A vision processor gives off 6 W inside a sealed housing with no fan. Its heat has to reach the air in the housing with a rise of no more than about 20 K at the part.

Datum: centre of the circuit board's underside, z up. The board hangs from four bosses at x ±40, y ±30, and this part hangs below it on the same four 3.5 mm screws, holding the board against the bosses. The processor is 40 mm square, centred, and its face is at z −4.5. A thermal pad, 34 mm square and 1.5 mm thick, goes on it, should be squeezed to about 1.1 mm, and must not wander. Plugs at x ±61 need hand room, so stay within x ±50. Other limits are y −48 to +72 and z −40. Air inside may be well above 40 °C. 10,000 a year.

Still air carries off roughly 3 W/m²K, and radiation about 7 W/m²K, but that only from the outer faces, since fins that face each other trade their heat. The top lies close under the warm board, so I leave it out. A flat plate in this room has 0.012 m² below and would rise by 6 / (0.012 × 10) = 50 K, so fins are needed. A plate of 96 × 110 × 3 mm with nine fins, 98 long and 26 high, gives the air 96 × 110 + 9 × 2 × 98 × 26 = 56,400 mm², and radiation 96 × 110 + 2 × (96 + 98) × 26 = 20,600 mm². Together they carry off 0.0564 × 3 + 0.0206 × 7 = 0.31 W/K, so 6 W lift the part by about 19 K. That meets the 20 K with almost nothing to spare.

I die-cast it in A380, because fins, posts and holes then come out of one tool. The fins are 3.2 mm at the root and tapered to release. Black paint makes the surface radiate. The fins stand 10 mm apart, but leave 16 mm at each side for the screw heads.

Four posts, 5.6 mm high, meet the board and set the gap over the processor at 1.1 mm, so the screws cannot crush the pad. Four stops, 0.7 mm high and 6 mm long, stand at the middles of the sides of a 34.2 mm square. They keep the pad in place and stay 0.4 mm clear of the processor. A closed rim would hold the pad too, but the pad keeps its volume, so at 1.1 mm it spreads to 34 × √(1.5 / 1.1) = 39.7 mm square, and a quarter of it would have no room inside the rim and would bow the board. Here it can spread between the stops.

CAD program (CadQuery, mm):

```python
"""Heat spreader. x and y start at the board's centre; z is the height over the ground, where the board's underside lies at 254.4."""

import math
import cadquery as cq


def tan(degrees):
    return math.tan(math.radians(degrees))


def four(x, y):
    return [(x, y), (-x, y), (-x, -y), (x, -y)]


WALL = 3.0
DRAFT = 1.5
TAPPING = {3.5: (6.6, 2.9, 2.7, 7.5, 4.0)}
BOARD_T = 1.6
BOARDS = {"vision": ((140, 90), four(40, 30), 4.0)}
VISION_BOARD_AT = (0, -70, 256)
SPREADER = (-48, 48, -42, 68, 6)
SPREADER_Z = 248.8
FINS, FIN_Y, FIN_H = (-46, -30, -20, -10, 0, 10, 20, 30, 46), (-36, 62), 26  # 6 W lift the part about 19 K over the air in the housing


def posts(points, d, top, bottom, draft):
    """Round bosses or holes of diameter d at the top that widen toward the bottom."""
    length = top - bottom
    return (
        cq.Workplane("XY", origin=(0, 0, bottom))
        .pushPoints(points)
        .circle(d / 2 + length * tan(draft))
        .extrude(length, taper=draft)
    )


low, holes = SPREADER_Z - WALL, BOARDS["vision"][1]
x0, x1, y0, y1, corner = SPREADER

plate = (
    cq.Workplane("XY", origin=((x0 + x1) / 2, (y0 + y1) / 2, low))
    .rect(x1 - x0, y1 - y0)
    .extrude(WALL)
    .edges("|Z")
    .fillet(corner)
)

bosses = posts(holes, 8, VISION_BOARD_AT[2] - BOARD_T, SPREADER_Z - 1, 3)

# stops that locate the thermal pad; squeezed, it spreads between them
stop_plane = cq.Workplane("XY", origin=(0, 0, SPREADER_Z - 0.5))
stops_x = stop_plane.pushPoints([(0, -18.2), (0, 18.2)]).rect(6, 2.2).extrude(1.2, taper=3)
stops_y = stop_plane.pushPoints([(-18.2, 0), (18.2, 0)]).rect(2.2, 6).extrude(1.2, taper=3)

# the fins narrow downward from their roots in the plate
fin_plane = cq.Plane(origin=(0, sum(FIN_Y) / 2, low + 1), xDir=(1, 0, 0), normal=(0, 0, -1))
fins = (
    cq.Workplane(fin_plane)
    .pushPoints([(x, 0) for x in FINS])
    .rect(3.2, FIN_Y[1] - FIN_Y[0])
    .extrude(FIN_H + 1, taper=DRAFT)
)

spreader = (
    plate.union(bosses)
    .union(stops_x)
    .union(stops_y)
    .union(fins)
    .cut(posts(holes, TAPPING[3.5][4], VISION_BOARD_AT[2], low - 1, 3))
)

result = spreader
```
